An 8 mm steel rod with an M3 thread in its end has to pull and push a plastic hub with three arms, and this part connects the two at the hub's top. Three M3 threads in the hub lie 8.2 mm from the rod's axis, one on each arm, and the part must stay on the hub, which reaches 9.5 mm from the axis between the arms and 16 mm along them. The pull and the push each reach 203 N at worst, with 200 gripper hubs to equip a year.

The rod's screw alone can't hold the hub: its 5.5 mm head is smaller than the 8 mm hole that the rod comes through. A plate between them spreads the load. When the rod pulls, the plate presses on the hub's plastic all round the hole; only a push loads the three screws.

The screw's head bears on 14.7 mm² of the plate, so 203 N gives about 14 MPa there for as long as the gripper is jammed. That would creep in plastic but is nothing for aluminium. I use 2 mm sheet.

The outline is a triangle with round corners, 3.7 mm about each screw's centre. It leaves 2 mm of metal outside the 3.4 mm holes and reaches 11.9 mm along the arms. All four holes are the same clearance size, so the laser cuts the whole part from flat sheet, and tumbling takes off the burr.

The part in OpenSCAD (millimetres):

```openscad
// Rod flange.

$fn = 96;

CLEAR_HOLE = 3.4;
FINGER_ANGLES = [180, 300, 60];
HUB_SCREW_R = 8.2;
ROD_FLANGE_T = 2;
ROD_FLANGE_R = 3.7;
eps = 0.01;

module rod_flange_outline() {
    offset(r = ROD_FLANGE_R)
        rotate(FINGER_ANGLES[0])
            circle(r = HUB_SCREW_R, $fn = 3);
}

module clear_hole() {
    translate([0, 0, -eps])
        cylinder(h = ROD_FLANGE_T + 2 * eps, d = CLEAR_HOLE);
}

difference() {
    linear_extrude(height = ROD_FLANGE_T)
        rod_flange_outline();

    clear_hole();
    for (a = FINGER_ANGLES)
        rotate([0, 0, a])
            translate([HUB_SCREW_R, 0, 0])
                clear_hole();
}
```
